- Movable shelf in a sideboard's cupboard. Users lift it out and reset its height by hand, without tools.
- x from the left upright's inner face, y from the carcass front line, z from the shelf's underside.
- Uprights 773 mm apart; back's face at y 422; closed doors at y −2. A 1 mm strip covers the shelf's front edge.
- It lies on four pins with flat tops, 12 mm long and 8 wide, at y 37 and 357 on both uprights. A 3 mm peg, 4 high, stands on each, 8 mm from the upright.
- It must not slide when binders are pulled out.
- 25 kg, spread evenly; sag at most 1/200 of the span.
- Heated office. 200 a year.

A shelf that lifts out needs play and no fasteners. It is cut 771 mm long, 1 mm clear at each upright, and stops 1 mm short of the back. The panel is 410 mm deep, and its banded front edge stands 10 mm behind the carcass front.

Four blind holes in the underside drop over the pegs and keep it from sliding. At 5 mm across and 6 deep they leave 2 mm of play on the pegs, so the shelf finds its place easily, and 12 mm of board remains above.

The material is 18 mm melamine-faced birch plywood, with the face grain along the 771 mm, routed and drilled in one set-up. The thickness is that of the carcass boards. Over the 757 mm between pegs, with E = 8000 N/mm², 25 kg gives 0.9 mm of sag and its own weight 0.1, against 3.8 allowed. Creep under years of full load brings that to 1.8 times as much, 1.8 mm. MDF of the same thickness, with E = 2500 N/mm², passes at first with 3.3 mm, own weight included, but ends at about 3.25 times its first sag, here 11 mm.

The model, in CadQuery:

```python
"""Cupboard shelf of birch plywood, its face grain along x, without its front strip.

The origin is the middle of the board: 386.5 from the left upright, 216 behind the carcass front and 9 above the underside.
"""

import cadquery as cq

WIDTH, DEPTH = 1600, 460
BOARD = 18
BAND = 1
BUMPER_H = 2
CASE_D = DEPTH - BOARD - BUMPER_H
INSIDE = WIDTH / 2 - BOARD
BACK_Y = CASE_D - BOARD  # the inset back stiffens the carcass and is the counterweight to the open doors
SHELF_PLAY, SHELF_SETBACK = 1, 10  # cupboard shelf
ROW_D = 5
ROW_PITCH = 32
ROW_FRONT = 37
ROW_YS = (ROW_FRONT, ROW_FRONT + 10 * ROW_PITCH)
PEG_OUT = 8
PEG_HOLE_DEPTH = 6

IN_CUPBOARD = (SHELF_PLAY - INSIDE, -BOARD / 2 - SHELF_PLAY)
SHELF_YS = (SHELF_SETBACK + BAND, BACK_Y - SHELF_PLAY)
SHELF_W = IN_CUPBOARD[1] - IN_CUPBOARD[0]
SHELF_D = SHELF_YS[1] - SHELF_YS[0]

PEG_X = SHELF_W / 2 + SHELF_PLAY - PEG_OUT
SHELF_PINS = [(x, y - sum(SHELF_YS) / 2) for x in (-PEG_X, PEG_X) for y in ROW_YS]

peg_holes = (
    cq.Workplane("XY", origin=(0, 0, -BOARD / 2))
    .pushPoints(SHELF_PINS)
    .circle(ROW_D / 2)
    .extrude(PEG_HOLE_DEPTH)
)

shelf = cq.Workplane("XY").box(SHELF_W, SHELF_D, BOARD).cut(peg_holes)

result = shelf
```
